Needed: 50,000 transformers a year for the 200 W main converter of a server supply. The transformer also separates the mains side from the outputs.

Electrical duty: two transistors switch a 390 V bus across it at 67 kHz. The duty is about a third and always under a half, and the bus may sag to 300 V. Outputs are 12 V and 5 V after Schottky diodes and chokes. Loss is 3 W at most, and creepage between the two sides at least 6.4 mm.

Board, measured from the transformer's centre: holes for 1.2 mm pins at x = -15, y = ±7.5 on the mains side, and at x = 15, y = ±2.5, ±7.5 and ±12.5 on the output side.

Neighbours: heat sink at x = -19, a small gate transformer at x = -18.5, a small choke at x = 18, another transformer at y = 17.5, insulating film 32.2 above the board. Air flows along x.

Turns come first. With 72:7:3, a duty of 0.33 gives 390 × 7/72 × 0.33 = 12.5 V and 5.4 V, which leaves about half a volt for the diodes. At 300 V the duty rises to 0.43, still under a half.

A ferrite PQ32/30 core has about 160 mm² of section. The flux swing is 390 × 0.33 / (67,000 × 72 × 0.00016) = 0.17 T, well short of saturation. It is wound to order on a catalogue core and bobbin.

The bobbin's foot is 34 long, so the pin rows stand 30 apart, with 28.8 mm between pins across the barrier. Ferrite counts as a conductor, though, and the output windings lie close against it without margins, so the core counts with the outputs. With a bare core the creepage would then be only the gap from the mains pins to it: 14.4 - 11 = 3.4 mm, short of the 6.4 needed. The core has its catalogue size, 22 along the air, 32 across and 30.3 high. Its frame is open at both ends, and the round taped winding, 26 across, bulges out there into the air stream.

Three layers of insulating tape, 0.2 mm together, therefore cover the core's end along the mains pins up to 7.8 mm above the board, and lap 4 mm under the core and into its window. Bare ferrite then begins 14.4 - 7 = 7.4 mm from those pins, and farther off elsewhere. On its tape the core reaches 30.5 mm above the board. That leaves 1.7 mm under the film, which the bobbin must not use up by lifting the core.

The windings share one bobbin, where the distance between the pins does not help. The 72 turns are therefore of triple-insulated wire, which keeps the mains from the outputs without margins.

The model, in CadQuery:

```python
"""Main transformer. A ferrite frame round a taped winding, on the bobbin's foot."""

import cadquery as cq

BOARD_T = 1.6
LEAD_D = 1.2
LEAD_PLACES = [(-15, 7.5), (-15, -7.5), *[(15, y) for y in (-12.5, -7.5, -2.5, 2.5, 7.5, 12.5)]]
LEAD_L = BOARD_T + 1.2
TAPE_T, TAPE_LAP = 0.2, 4  # three layers, which keep bare ferrite 6.4 or more from the mains pins
UP = (True, True, False)

top = 0.5
length = 34
core_length = 22  # PQ32/30, as are the width and height
width = 32
height = 30.3

foot = cq.Workplane("XY").box(length, width, height * 0.12, centered=UP)
frame = cq.Workplane("XY", origin=(0, 0, TAPE_T)).box(core_length, width, height, centered=UP)
window = cq.Workplane("XY", origin=(0, 0, height * 0.25)).box(length, width * 0.8, height * 0.6, centered=UP)
# The 72 mains turns are of triple-insulated wire
winding = cq.Workplane("XY", origin=(0, 0, height * 0.25)).circle(width * 0.41).extrude(height * 0.6)
# Tape under the core's mains end, up its face and into the window
tape = cq.Workplane("XY", origin=(-core_length / 2 - TAPE_T, 0, 0)).box(
    TAPE_T + TAPE_LAP, width, height * 0.25 + TAPE_T, centered=(False, True, False)
)
leads = (
    cq.Workplane("XY", origin=(0, 0, -LEAD_L))
    .pushPoints(LEAD_PLACES)
    .circle(LEAD_D / 2)
    .extrude(LEAD_L + top)
)

result = foot.union(frame).cut(window).union(tape).union(winding).union(leads)
```
